At the end of a drone's arm, a housing covers the motor mount: a light foam shell on the outer side, and this part on the side of the arm. Datum: the pod's middle, x outward along the arm, z up.

- It meets the shell's rim at x -18. The outline there is 146 mm wide up to z ±24, 124 at ±50 and 114 at ±58.
- It is held on the motor mount by M4 threads in faces at x -44, y 0, z ±43.
- It holds the shell by 4.2 mm tapping screws into anchors at x -18, y ±58, z ±40. All screws are driven from the arm's side.
- Motors stand on the mount above and below, through openings 100 mm wide round the rotor axis. Their rotors, 110 mm across, turn from z ±60 outward, over the edges of these openings: nothing may stand up there.
- The arm in its socket (56 mm) and a controller on each side of it, together 132 mm wide and 52 high, pass through. Their axis lies 3 mm above the datum at x -50 and climbs 3.5° toward the drone. Two seats for the arm's screws stand on the socket, 31 mm above and below this axis. The part slides on over them all, before those screws go in.
- Rotor wash, spray, knocks. Four per drone, 120,000 a year.

Foam can't hold screws to the arm, so this part is the stiff half that the shell hangs on. It is moulded in PA6-GF30 with a 2.2 mm wall and carries on the shell's outline toward the arm.

Its window follows what must slide through: 134 mm wide, taller in the middle for the round arm and its screw seats, and set 3.3 mm high because the arm's axis climbs from 3 to 4 mm there.

The screw heads sit at the bottom of wells, on floors 2.5 mm thick. Two floors lie against the motor mount and four against the shell's rim, so tightening a screw squeezes solid plastic and doesn't pull the skin in. The wells by the shell open to the outside, for the driver.

All of this draws along the arm, so the mould needs no slides. The inside corners at the rims, and where the wells join the skin, have 1.2 mm radii against cracking. Those round the wells' floors have only 0.4 mm, to leave room for the screw heads.

CAD program (CadQuery, mm):

```python
"""Pod collar."""

from math import acos, cos, radians, tan
import cadquery as cq

WALL = 2.5  # floors under the screws' heads
POD = [(24, 86, 73, 70, 40), (50, 65, 62, 65, 35), (58, 58, 57, 58, 33)]
POD_SEAM = -18
POD_MOUTH = 50
SHELL_SCREWS = [(y, z) for y in (-58, 58) for z in (-40, 40)]
COLLAR_SCREW_Z, COLLAR_SEAT = 43, -44
COLLAR_WALL, COLLAR_FILLET, SEAT_FILLET = 2.2, 1.2, 0.4  # inside corners, and round the screws' heads
ESC_SEAT = 31
ESC_HIGH = 29
FIN_HIGH = 6
HERE = cq.Location()
ALONG_X = cq.Location(cq.Plane((0, 0, 0), (0, 1, 0), (1, 0, 0)))  # sketch in y and z


def slope(degrees):
    return tan(radians(degrees))


def rect(x0, x1, y0, y1, r=0):
    return [(x0, y0, r), (x1, y0, r), (x1, y1, r), (x0, y1, r)]


def both_sides(half):
    return [*half, *[(-x, *rest) for x, *rest in reversed(half)]]


def outline(corners, z=0, grow=0):
    """A closed outline through corners (x, y, radius) at height z, grown outward."""
    points = [cq.Vector(c[0], c[1], z) for c in corners]  # counterclockwise
    turns = []
    for k, corner in enumerate(corners):
        a, b = (points[k] - points[k - 1]).normalized(), (points[(k + 1) % len(points)] - points[k]).normalized()
        tip = points[k] + cq.Vector(a.y + b.y, -a.x - b.x, 0) * (grow / (1 + a.dot(b)))
        if len(corner) > 2 and corner[2]:
            r = max(corner[2] + (grow if a.cross(b).z > 0 else -grow), 0.3)
            half = acos(a.dot(b)) / 2
            turns.append((tip - a * (r * tan(half)), tip + (b - a).normalized() * (r * (1 / cos(half) - 1)), tip + b * (r * tan(half))))
        else:
            turns.append((tip,))
    edges = []
    for turn, following in zip(turns, turns[1:] + turns[:1]):
        if len(turn) == 3:
            edges.append(cq.Edge.makeThreePointArc(*turn))
        edges.append(cq.Edge.makeLine(turn[-1], following[0]))
    return cq.Wire.assembleEdges(edges)


def lofted(sections, at=HERE):
    """A loft through sections (corners, z, grow), creased at each."""
    return cq.Workplane(obj=cq.Solid.makeLoft([outline(*section) for section in sections], True).moved(at))


def extruded(corners, z0, z1, draft, grow=0, at=HERE):
    """An outline extruded from z0 to z1, narrowing by the draft."""
    return lofted([(corners, z0, grow), (corners, z1, grow - abs(z1 - z0) * slope(draft))], at)


def boss(d, z0, z1, draft=0, at=HERE):
    profile = [(0, z0), (d / 2, z0), (d / 2 - (z1 - z0) * slope(draft), z1), (0, z1)]
    body = cq.Workplane("XZ").polyline(profile).close().revolve(360, (0, 0), (0, 1))
    return cq.Workplane(obj=body.val().moved(at))


COLLAR_SEATS = [cq.Location((COLLAR_SEAT - WALL, 0, z), (0, -90, 0)) for z in (COLLAR_SCREW_Z, -COLLAR_SCREW_Z)]
SHELL_SEATS = [cq.Location((POD_SEAM - WALL, y, z), (0, -90, 0)) for y, z in SHELL_SCREWS]


def pod_skin(wall=0):
    def plan(out, half, inward, corner):
        side = [(out, half - corner, 1.3 * corner), (out - corner, half - 1, 1.3 * corner), (POD_SEAM, half), (18 - inward, half - 1.5, 22), (-inward, half - 24, 22)]
        return [*side, *[(x, -y, *r) for x, y, *r in reversed(side)]]
    rows = [(plan(*sizes), z - (wall / 2 if z == POD[-1][0] else wall / 4), -wall) for z, *sizes in POD]
    return lofted([*[(p, -z, grow) for p, z, grow in reversed(rows)], *rows])


def pod_mouth():
    r = POD_MOUTH
    corners = [(r, 1 - r, r - 3), (r, r - 1, r - 3), (POD_SEAM, r), (-43, r - 2, 20), (-43, 2 - r, 20), (POD_SEAM, -r)]
    return cq.Workplane(obj=cq.Solid.extrudeLinear(outline(corners, -70), [], cq.Vector(0, 0, 140)))


def collar_wells(wall=0):
    """Room for the screws' heads; those of the shell open to the outside."""
    slots = [extruded(rect(-4.2, 4.2, *sorted((-y / 14, y / 4)), 4), -wall, 50, -2, 0.8 * wall, seat) for seat, (y, _) in zip(SHELL_SEATS, SHELL_SCREWS)]
    return slots + [boss(8.4 + 1.6 * wall, -wall, 50, -2.5, seat) for seat in COLLAR_SEATS]


def collar_skin(wall=0):
    top = POD[-1][0] - wall
    return pod_skin(wall).intersect(extruded(rect(-90, 90, -top, top), POD_SEAM, -90, 1, at=ALONG_X))


def off_the_seam(edge):
    return edge.Center().x < POD_SEAM - 0.1


def where_they_meet(first, second):
    """Picks the edges that lie on both bodies, off the seam."""
    def picked(edge):
        middle = cq.Vertex.makeVertex(*edge.positionAt(0.5).toTuple())
        return off_the_seam(edge) and all(body.val().distance(middle) < 0.01 for body in (first, second))
    return picked


hollow = collar_skin(COLLAR_WALL)
hollow = (
    hollow.edges()
    .filter(lambda edge: off_the_seam(edge) and abs(edge.Center().z) > POD[-1][0] - 2 * COLLAR_WALL)
    .fillet(COLLAR_FILLET)
)

collar = collar_skin().cut(hollow).cut(pod_mouth())
inside = pod_skin(1)
for well in collar_wells(WALL):
    well = well.intersect(inside)
    joined = collar.union(well)
    collar = joined.edges().filter(where_they_meet(well, collar)).fillet(COLLAR_FILLET)

for well in collar_wells():
    collar = collar.cut(well.faces(">X").edges().fillet(SEAT_FILLET))
for seat in SHELL_SEATS + COLLAR_SEATS:
    collar = collar.cut(boss(4.5, -4, 1, at=seat))

wide = ESC_SEAT + ESC_HIGH + FIN_HIGH + 1
esc = both_sides([(12, -35, 5), (26, -27.5, 5), (wide, -27, 3), (wide, 27, 3), (26, 27.5, 5), (12, 33, 5)])
collar = collar.cut(extruded(esc, -75, -36, -1, at=ALONG_X).translate((0, 0, 3.3)))

result = collar
```
